- Covers the latch of a pole-top fuse against sleet, backs its spring, guides the fuse holder in, and carries a portable load-break tool.
- Datum: M10 bolt axis on the face that clamps the contact stack; x toward the insulator, z toward the stack (down on the pole).
- Dowels of 4 mm at x = 8, y = ±8.5.
- Coil spring at x = −44: 22 outside, 17 inside, pushing with about 100 N.
- Holder when closed: a cap of 36 diameter centred at x = −94 passes through the hood's plane; the body next to it is 37 diameter. It swings in from −x and may arrive 13 mm off centre.
- The holder's cross pin, 56 long, passes above z = 26 and must stay clear.
- The tool needs two hooks, one on each side of the holder's path, open away from the stack.
- Permanent weather exposure; 20,000 a year.

Four duties fall on one sheet part, and 20,000 a year pays for a progressive die. I choose 3 mm mild steel, galvanised after forming. It carries current only while the load-break tool opens the circuit: 200 A through the narrowest 29 mm² of one arm warms the steel by about 2 °C a second, so copper would be wasted.

The flat web lies over the spring like a roof, and folded sides hang down to shed sleet. An embossed seat, 16 mm across and 2 mm high, centres the spring from inside.

From x = −68 outward the web is slotted 40 mm wide, 2 mm clear of the cap on each side, and the slot flares at its mouth. The sides spread by 5° each and run on past the web as arms. At their tips the inner faces are about 32 mm from the middle, so a 37 mm body can arrive nearly 14 mm off centre. The arms end short of z = 19, clear of the cross pin.

Each arm ends in an 18 mm wide hook, bent the other way and flared 15° outward, so that the tool finds it. Bends have an inner radius of one thickness.

The part in CadQuery (millimetres):

```python
"""Hood."""

from math import cos, radians, sin, tan
import cadquery as cq

BOLT_HOLE = 11
DOWELS = [(8, 8.5), (8, -8.5)]
DOWEL_HOLE = 4.2
SPRING_X = -44
SPRING_SEAT = 16
HOOD_SEAT_H = 2
HOOD_T, HOOD_X, HOOD_HALF, HOOD_SPREAD, HOOD_L = 3, 17, 16.5, 5, 122
HOOD_SLOT, HOOD_THROAT = (-68, 20), -95  # the slot flares from here on, and centres the cap
HOOK_FROM, HOOK_TO, HOOK_ROOT, HOOK_L, HOOK_R, HOOK_FLARE = 128, 146, -5, 14, 8, 15  # for a portable load-break tool
HOOD_EDGE = [(5, 12), (81, 19), (HOOK_TO, 14)]


def polar(start, length, angle):
    return start[0] + length * cos(radians(angle)), start[1] + length * sin(radians(angle))


def rounded(*corners):
    """An outline from corners (x, y) or (x, y, radius)."""
    points = [c[:2] for c in corners]
    outline = cq.Sketch().polygon(points + points[:1])
    for x, y, radius in (c for c in corners if len(c) == 3):
        outline = outline.reset().vertices(cq.selectors.NearestToPointSelector((x, y, 0))).fillet(radius)
    return outline.reset()


def both_sides(half):
    return half + [(x, -y, *radius) for x, y, *radius in reversed(half)]


HOOD_END = polar((HOOD_X, HOOD_HALF), HOOD_L, 180 - HOOD_SPREAD)
HOOD_WEB = [(HOOD_X, HOOD_HALF), HOOD_END, (HOOD_THROAT, HOOD_SLOT[1], 8), (*HOOD_SLOT, 14)]
HOOD_SIDE = [(0, HOOD_T), (*HOOD_EDGE[0], 3), (*HOOD_EDGE[1], 30), (*HOOD_EDGE[2], 7), (HOOK_TO, HOOD_T), (HOOK_FROM, HOOD_T),
             (HOOK_FROM, 2 * HOOD_T, 2.5), (HOOD_L, 2 * HOOD_T, 2.5), (HOOD_L, HOOD_T)]
HOOK_TIP = polar((0, HOOK_ROOT), HOOK_L, 270 - HOOK_FLARE)
HOOK_MITRE = HOOD_T / 2 * tan(radians(HOOK_FLARE / 2))
HOOK = [(-HOOD_T / 2, HOOD_T), (-HOOD_T / 2, HOOK_ROOT + HOOK_MITRE, HOOD_T),
        polar(HOOK_TIP, -HOOD_T / 2, -HOOK_FLARE), polar(HOOK_TIP, HOOD_T / 2, -HOOK_FLARE),
        (HOOD_T / 2, HOOK_ROOT - HOOK_MITRE, 2 * HOOD_T), (HOOD_T / 2, HOOD_T)]

# x along the fold, -y outward
hook = (
    cq.Workplane("YZ", origin=(HOOK_FROM, -1.5 * HOOD_T, 0))
    .placeSketch(rounded(*HOOK))
    .extrude(HOOK_TO - HOOK_FROM)
    .faces("<Z")
    .edges("not |X")
    .fillet(HOOK_R)
)
plate = cq.Workplane("XZ", origin=(0, -HOOD_T, 0)).placeSketch(rounded(*HOOD_SIDE)).extrude(HOOD_T)
bend = (
    cq.Workplane("YZ")
    .moveTo(-2 * HOOD_T, HOOD_T)
    .threePointArc(polar((0, HOOD_T), 2 * HOOD_T, 225), (0, -HOOD_T))
    .lineTo(0, 0)
    .threePointArc(polar((0, HOOD_T), HOOD_T, 225), (-HOOD_T, HOOD_T))
    .close()
    .extrude(HOOD_L)
)
side = (
    plate.union(hook)
    .union(bend)
    .rotate((0, 0, 0), (0, 0, 1), 180 - HOOD_SPREAD)
    .translate((HOOD_X, HOOD_HALF, 0))
)


def spring_seat(sink):
    return cq.Workplane(obj=cq.Solid.makeCone(
        SPRING_SEAT / 2, SPRING_SEAT / 2 - HOOD_SEAT_H, HOOD_SEAT_H, pnt=cq.Vector(SPRING_X, 0, -sink)))


hood = (
    cq.Workplane("XY")
    .placeSketch(rounded(*both_sides(HOOD_WEB)))
    .extrude(-HOOD_T)
    .union(side)
    .union(side.mirror("XZ"))
    .union(spring_seat(0))
    .cut(spring_seat(HOOD_T))
    .pushPoints([(0, 0)])
    .hole(BOLT_HOLE)
    .pushPoints(DOWELS)
    .hole(DOWEL_HOLE)
)

result = hood
```
